Between a robot's roll reducer and its hollow forearm sits one piece that carries everything beyond: about 80 N m of bending at rest and 74 N m of peak torque. Distances count from the reducer's output face, which has a 46 mm recess, 3.5 mm deep, 12 M4 threads on 57 mm and a hole for a 4 mm pin at 28.5 mm radius; the reducer's 35 mm input shaft turns in its middle and stands out 1 mm. A fixed collar with a 70 x 90 x 10 mm lip seal surrounds the piece up to 22 mm. The forearm has a 72 mm bore, 4 mm deep, eight M6 screws on 102 mm and a slot for a 4 mm dowel at 51 mm radius, and a 26 mm cable tube is bonded in the centre. 300 a year are needed.

The seal sets the middle of the shape: a 70 mm journal, ground, with a cone at its end that opens the lip. It is 24 mm long, so the forearm's flange clears the collar by 2 mm.

A 46 mm pilot, 3 mm long, centres the piece in the reducer, and a 72 mm spigot centres the forearm on it. Twelve M4 screws of class 12.9, sunk 12 mm from the front, hold it by friction. At 6 kN each they carry 12 × 6,000 × 0.15 × 0.0285 = 308 N m, four times the peak. Pin and dowel only fix the angle.

The flange is 120 mm across and 10 mm thick, tapped through for the M6 screws. At the back the bore widens to 37 mm and so stays 1 mm clear of the turning input shaft.

C45 gives a good seal surface and strong threads. The piece is turned from both ends, drilled on the mill and painted outside its seats. A notch in the rim marks zero.

The model, in CadQuery:

```python
"""Spindle. z = 0 is the end of its pilot; the reducer's output face lies at z = 3, and the forearm toward +z."""

import math
import cadquery as cq

LEAD = 0.5  # lead-in chamfer of turned pieces and seats
SLIP = 0.05  # comes off a shaft that slides into its bore
G6 = 0.015
MARK_W, MARK_RUN = 4, 16  # zero marks: notches that line up under a 4 mm key
P7 = 0.02  # comes off the hole that holds a dowel
CLEAR = {3: 3.4, 4: 4.5, 5: 5.5, 6: 6.6, 8: 9, 10: 11, 12: 13.5, 16: 18}  # clearance holes
SINK = {3: 6.5, 4: 8, 5: 10, 6: 11, 8: 15, 10: 18, 12: 20, 16: 28}  # counterbores
SEAL_CONE = (2, 4)  # the DIN 3760 cone that leads the journal into its lip seal: across, along


def polar(r, angle):
    return r * math.cos(math.radians(angle)), r * math.sin(math.radians(angle))


def ream(body, plane, d, depth):
    """A reamed hole at the plane's origin, with the hole that is drilled before it."""
    return body.copyWorkplane(cq.Workplane(plane)).pushPoints([(0, 0)]).cboreHole(d - 0.2, d, depth, depth + 3)


ROLL_REGISTER = (46, 3)  # the recess in the reducer's output face: diameter, and how far the spindle reaches into it
SMALL_PIN_SHANK, SMALL_PIN_HALF = 3, 4
FOREARM_PIN = (4, 10)  # diameter, length
SPINDLE_PIN_AT = (28.5, 15)
FOREARM_PIN_AT = (51, 0)
JOURNAL_D = 70
FLANGE_D = 120
FOREARM_SEAT_D = 72
ROLL_TUBE_D = 26
ROLL_MARK = (59.5, -90)  # radius, angle
SPINDLE_GRIP = 28
FLANGE_BACK = ROLL_REGISTER[1] + 24
SPINDLE_FACE = FLANGE_BACK + 10
SPINDLE_L = SPINDLE_FACE + 3

pilot_r = (ROLL_REGISTER[0] - G6) / 2
journal_r = JOURNAL_D / 2
flange_r = FLANGE_D / 2
spigot_r = (FOREARM_SEAT_D - SLIP) / 2
relief_r, relief_depth = 37 / 2, 5.5
bore_r = (ROLL_TUBE_D + 0.1) / 2

profile = [
    # outside, upward
    (pilot_r - LEAD, 0),
    (pilot_r, LEAD),
    (pilot_r, ROLL_REGISTER[1]),
    (journal_r - SEAL_CONE[0], ROLL_REGISTER[1]),
    (journal_r, ROLL_REGISTER[1] + SEAL_CONE[1]),
    (journal_r, FLANGE_BACK),
    (flange_r - LEAD, FLANGE_BACK),
    (flange_r, FLANGE_BACK + LEAD),
    (flange_r, SPINDLE_FACE - LEAD),
    (flange_r - LEAD, SPINDLE_FACE),
    (spigot_r, SPINDLE_FACE),
    (spigot_r, SPINDLE_L - LEAD),
    (spigot_r - LEAD, SPINDLE_L),
    # inside, downward
    (bore_r + LEAD, SPINDLE_L),
    (bore_r, SPINDLE_L - LEAD),
    (bore_r, relief_depth + LEAD),
    (bore_r + LEAD, relief_depth),
    (relief_r, relief_depth),
    (relief_r, LEAD),
    (relief_r + LEAD, 0),
]
spindle = cq.Workplane("XZ").polyline(profile).close().revolve(360, (0, 0, 0), (0, 1, 0))

# screws into the reducer's output
spindle = (
    spindle.copyWorkplane(cq.Workplane("XY", origin=(0, 0, SPINDLE_L)))
    .polarArray(57 / 2, 0, 360, 12)
    .cboreHole(CLEAR[4], SINK[4], SPINDLE_L - SPINDLE_GRIP)
)

# threads for the forearm's screws, plain, at the major diameter
face = cq.Workplane("XY", origin=(0, 0, SPINDLE_FACE))
spindle = spindle.copyWorkplane(face).polarArray(102 / 2, 22.5, 360, 8).hole(6, 10)

# locating pins
spindle = ream(
    spindle,
    cq.Plane((*polar(*FOREARM_PIN_AT), SPINDLE_FACE), (1, 0, 0), (0, 0, 1)),
    FOREARM_PIN[0],
    FOREARM_PIN[1] / 2 + 0.5,
)
spindle = ream(
    spindle,
    cq.Plane((*polar(*SPINDLE_PIN_AT), ROLL_REGISTER[1]), (1, 0, 0), (0, 0, -1)),
    SMALL_PIN_SHANK - P7,
    SMALL_PIN_HALF + 1,
)

# zero mark, out through the flange's rim
spindle = (
    spindle.copyWorkplane(face)
    .pushPoints([polar(ROLL_MARK[0] + MARK_RUN / 2, ROLL_MARK[1])])
    .slot2D(MARK_RUN + MARK_W, MARK_W, ROLL_MARK[1])
    .cutBlind(-10.5)
)

result = spindle
```
